At the throat of a half-metre doll, a narrow ribbon passes under the chin and needs a small bow at its front.

- The ribbon is 4.5 mm wide and 0.5 mm thick. The bow is fixed to the middle of it.
- The neck behind is 28 mm across, and the bow must stay within it when seen from the front.
- It turns and nods with the head, close above the costume, so the bow has to lie flat and must not catch.
- Loops and tails should be plain to see at arm's length.
- No load but its own weight; dry rooms with some dust.
- One for each doll, 100 a year, and a restorer should be able to take it off.

Tied from the 4.5 mm ribbon, a bow this small would be a lump several layers thick, which could catch as the head moves. I cut it flat instead, from one layer of the same 0.5 mm cloth, by laser.

The outline carries the drawing: two loops that widen outward and rise, and two shorter tails below them. It is just under 16 mm wide and 8 mm high, a little over half the neck's width. The waist between the loops is 2.5 mm high, so it lies within the ribbon, and a few stitches there hold the bow and hide as its knot. Loops and tails stay free.

All corners are rounded to 0.4 mm, which avoids points that are a single thread wide.

CAD program (OpenSCAD, mm):

```openscad
// Ribbon bow.

$fn = 96;

cloth = 0.5;
corner_r = 0.4;

half = [[1.5, 1.2], [7, 4], [8, 0], [3, -0.6], [6.5, -3], [5, -4.2], [1.2, -1.3]];

// Rounds the outer corners, then the inner ones.
module rounded(r) {
    offset(r = -r) offset(delta = r)
        offset(r = r) offset(delta = -r)
            children();
}

linear_extrude(cloth)
    rounded(corner_r)
        polygon(concat(
            [for (p = half) [-p.x, p.y]],
            [for (i = [len(half) - 1 : -1 : 0]) half[i]]
        ));
```
